A controller has to know once per turn where a slowly turning cam shaft stands. Design the target that an inductive switch reads.

The shaft is 12 mm in diameter, plain, and sticks out 16 mm from its gearbox. It turns at 64 rpm without stopping. The switch's face is flat, 30 mm from the shaft's axis, 24 mm long in the direction of rotation and 12 mm wide along the shaft, with its middle 11 mm out from the gearbox. It wants 1 to 2 mm of air to the target and must see nothing for the rest of the turn.

The fitter sets the signal's angle at assembly, anywhere in the turn, and it must then stay. There is no load beyond the part's own weight. It runs under a hood in room air. We need 40 a year.

An inductive switch sees mild steel at its full range, so the target is S235, zinc-plated against rust. It is one profile laser-cut from 7.9 mm plate: a 32 mm disc with a single lobe.

The lobe's flat end lies 28.5 mm from the axis and its rounded corners reach 29.0 mm, so it passes the switch with 1.0 to 1.5 mm of air. It is 16 mm wide, which gives one clear pulse. The disc's rim stays 14 mm from the switch and is not seen.

The plate's thickness gives a decent grip on the shaft and still fits its 16 mm of free length. The bore is reamed to 12 mm. One M4 set screw, at right angles to the lobe, holds the part at any angle on the plain shaft. With no torque to carry, a key would only take away the free setting.

CAD program (OpenSCAD, mm):

```openscad
// Phase cam, about the shaft's axis. z = 0 is the plate's face toward the gearbox, and sits 6 mm out from it, so that the lobe passes in front of the switch.

$fn = 96;

PLATE_8 = 7.94;
LEAD_IN = 0.4;
PARTITION_X = -80;
SENSOR_H = 15;
CAM_X = -125;
eps = 0.01;

module oblong(us, vs, radius) {
    translate([us[0], vs[0]])
        offset(r = radius) offset(delta = -radius)
            square([us[1] - us[0], vs[1] - vs[0]]);
}

// An H7 hole with a lead-in, up through a plate to its top face.
module reamed(diameter, depth) {
    r = diameter / 2;
    rotate_extrude()
        polygon([
            [0, -eps],
            [r, -eps],
            [r, depth - LEAD_IN],
            [r + LEAD_IN + eps, depth + eps],
            [0, depth + eps]
        ]);
}

// A tapped hole, down from z = 0.
module thread(d, depth) {
    translate([0, 0, -depth])
        cylinder(d = d, h = depth + eps);
}

difference() {
    linear_extrude(PLATE_8)
        union() {
            circle(16);
            oblong([0, PARTITION_X - SENSOR_H - 1.5 - CAM_X], [-8, 8], 3);
        }
    reamed(12, PLATE_8);
    translate([0, 16, PLATE_8 / 2])
        rotate([-90, 0, 0])
            thread(4, 11.2);
}
```
